- Holds the fixed bearings of a 16 mm ball screw and the motor that drives it; three to a machine, 600 a year.
- Datum: screw axis, at the outer face of the bearing pair; distances run toward the motor.
- Bearings: two, 28 mm outside, 8 mm wide each; a spacer of 16 mm follows, to 23.5 mm, then a lock nut of 22 mm, to 34.5 mm.
- Coupling: 25 mm across, from 38 to 68 mm; its clamp screws must be reached from above.
- Motor: NEMA 23, face at 74 mm, pilot 38.1 mm, M5 screws on a 47.14 mm square.
- A bearing cap fastens with four M4 screws on a 42 mm circle; its spigot needs a guide.
- Bed: a channel 60 mm wide, floor 30 mm below the axis; M5 threads 23.5 mm to each side, at 16 and 50 mm.
- A moving plate passes 32 mm above the axis.
- Thrust up to 1,700 N either way, torque 3 N m.

Bearings and motor must share one axis, so one block holds both. It is milled from 6061 bar, 59.96 mm wide to locate in the channel, and 60 mm high, 2 mm below the moving plate.

The 28 mm seat runs 2 mm past the bearings to guide the cap's spigot. Behind them the bore narrows to 24 mm, which clears the spacer by 4 mm all round. That shoulder has about 163 mm², so 1,700 N presses it with 10 MPa.

A window 32 mm wide opens upward from 22 to 69 mm. Its rounded corners leave the lock nut 1.3 mm at each side at 23.5 mm, growing to 5 mm at 30.5 mm. The window makes room for the 25 mm coupling, which the bore would not pass, and lets a key reach the coupling's screws. The motor's pilot sits in a 38.15 mm seat. Four M5 screws hold the block down, their heads in counterbores 10 mm deep, clear of the passing plate.

CAD program (CadQuery, mm):

```python
"""Motor bracket.

The origin is the brief's datum. z runs away from the motor, so the brief's distances are negative here;
y points up from the bed, while UP and DOWN lie along the screw.
"""

import math
import cadquery as cq

SIDES = (-1, 1)
UP = (0, 0, 1)
DOWN = (0, 0, -1)
PITCH = {3: 0.5, 4: 0.7, 5: 0.8, 6: 1, 8: 1.25, 10: 1.5, 12: 1.75, 16: 2}  # ISO 261, coarse
CLEAR = {3: 3.4, 4: 4.5, 5: 5.5, 6: 6.6, 8: 9, 10: 11, 12: 13.5}  # ISO 273, medium
SINK = {5: 9.5, 6: 11, 8: 14, 10: 17, 12: 20}  # counterbores
DRILL_POINT = 140
FLOOR = -30
CHANNEL_W, FIT = 60, 0.04  # the channel locates the bracket
BEARING_D = 28
BEARING_W = 8
BRACKET_NOSE, BRACKET_L, BRACKET_BORE, BRACKET_FOOT, BRACKET_BOLT_X, BRACKET_BOLT_ZS = 2, 74, 24, 50, 23.5, (-16, -50)
WINDOW_W, WINDOW_ZS, WINDOW_R = 32, (-69, -22), 8.5
CAP_PCD = 42
MOTOR_PITCH = 47.14
MOTOR_PILOT = 38.1
LEAD_IN = 0.5
MOTOR_SEAT_D, MOTOR_SEAT_L = MOTOR_PILOT + 0.05, 14


def turned(*profile):
    """A revolve about z through (diameter, z)."""
    return cq.Workplane("XZ").polyline([(d / 2, z) for d, z in profile]).close().revolve(360, (0, 0), (0, 1))


def bore(d, mouth, floor):
    """A round seat along z, with a lead-in at its mouth."""
    inward = math.copysign(LEAD_IN, floor - mouth)
    return turned((0, mouth), (d + 2 * LEAD_IN, mouth), (d, mouth + inward), (d, floor), (0, floor))


def tapped(size, depth, places):
    """Tapped holes with their drilled ends, going down from the workplane of places."""
    d = size - PITCH[size]
    drilled = depth + 3 * PITCH[size]
    point = drilled + d / 2 / math.tan(math.radians(DRILL_POINT / 2))
    hole = turned((0, 0), (size, 0), (size, -depth), (d, -depth), (d, -drilled), (0, -point)).val()
    return places.eachpoint(lambda loc: hole.moved(loc), useLocalCoordinates=True)


# What stands in the channel, with a lead-in on its lower edges.
bracket = (
    cq.Workplane("XY", origin=(0, 0, -BRACKET_L))
    .rect(CHANNEL_W - FIT, -2 * FLOOR)
    .extrude(BRACKET_L + BRACKET_NOSE)
    .edges("|Z and <Y")
    .chamfer(LEAD_IN)
)

bracket = (
    bracket.cut(bore(BEARING_D, BRACKET_NOSE, -2 * BEARING_W))
    .cut(cq.Workplane("XY", origin=(0, 0, -BRACKET_L)).circle(BRACKET_BORE / 2).extrude(BRACKET_L))
    .cut(bore(MOTOR_SEAT_D, -BRACKET_L, MOTOR_SEAT_L - BRACKET_L))
)

window = (
    cq.Workplane("XZ", origin=(0, -FLOOR, sum(WINDOW_ZS) / 2))
    .rect(WINDOW_W, WINDOW_ZS[1] - WINDOW_ZS[0])
    .extrude(WINDOW_W / 2 - FLOOR)
    .edges("|Y")
    .fillet(WINDOW_R)
)
bracket = bracket.cut(window)

bracket = (
    bracket.copyWorkplane(cq.Workplane("ZX", origin=(0, -FLOOR, 0)))
    .pushPoints([(z, s * BRACKET_BOLT_X) for z in BRACKET_BOLT_ZS for s in SIDES])
    .cboreHole(CLEAR[5], SINK[5], 2 * -FLOOR - BRACKET_FOOT)
)

cap_face = cq.Workplane(cq.Plane((0, 0, BRACKET_NOSE), (1, 0, 0), UP))
motor_face = cq.Workplane(cq.Plane((0, 0, -BRACKET_L), (1, 0, 0), DOWN))
bracket = bracket.cut(tapped(4, 8, cap_face.polarArray(CAP_PCD / 2, 0, 360, 4)))
bracket = bracket.cut(tapped(5, 13, motor_face.rarray(MOTOR_PITCH, MOTOR_PITCH, 2, 2)))

result = bracket
```
